- Job: spreads the load of one levelling foot of a robot track over a concrete floor, and holds it down.
- Datum: the axis of the foot's upright M20 stud, at floor level.
- The stud screws into this part. A 10 mm nut on it carries the foot, whose underside is nominally 40 mm above the concrete and must be able to drop 10 mm.
- The foot covers 86 mm to each side of the stud, 44 mm outward and 194 mm inward.
- M12 concrete anchors are used; their ends stand up to 18 mm high, and their nuts must stay within reach of a spanner.
- Load: up to 9 kN on the stud, down or up, when the arm's shoulder drive peaks.
- Indoors, dusty, swept floor.
- 4,000 a year.

The stud can pull up as hard as it presses down, so this is a small beam between two anchors. They sit 97 mm to each side, where their nuts just clear the foot, and 20 mm outward of the stud. At 9 kN the bending moment is 9,000 × 194 / 4 = 437 N m. Across the threaded hole, 88 mm of a 20 mm plate sees 74 MPa; a 10 mm plate would see about 300 MPa and yield. As the anchors stand 20 mm outward of the stud, a pull also tips the plate on its outward edge, 28 mm beyond them. Each anchor then takes 9 × 48 / 28 / 2 = 7.7 kN, not 4.5, and must be rated for that in the floor's concrete.

The 20 mm also give the M20 thread a full diameter of depth, and leave the 10 mm under the nut that the foot needs to drop. At 230 × 108 mm the plate presses on the concrete with only 0.36 MPa.

It is flat S235, cut by laser with 4 mm corners. The stud hole is tapped, the anchor holes are 13.5 mm. Tumbling takes off the burrs, and zinc protects it on the floor.

CAD program (CadQuery, mm):

```python
"""Floor plate, drawn where it lies under the track: the stud's axis is at y = -442, the floor at z = 0, and outward is -y."""

import cadquery as cq

BED_SIDE = 398
LEVELLER_OUT = 44
FLOOR_THICK = 20
LEVELLER_Y = -BED_SIDE - LEVELLER_OUT
ANCHOR_HOLES = [(-97, -20), (97, -20)]
ANCHOR_HOLE_D = 13.5
LEVELLER_THREAD = 20

result = (
    cq.Workplane("XY", origin=(0, LEVELLER_Y, 0))
    .center(0, (60 - 48) / 2)
    .rect(2 * 115, 60 + 48)
    .extrude(FLOOR_THICK)
    .edges("|Z")
    .fillet(4)
    .faces(">Z")
    .workplane(origin=(0, LEVELLER_Y, FLOOR_THICK))
    .hole(LEVELLER_THREAD)
    .pushPoints(ANCHOR_HOLES)
    .hole(ANCHOR_HOLE_D)
)
```
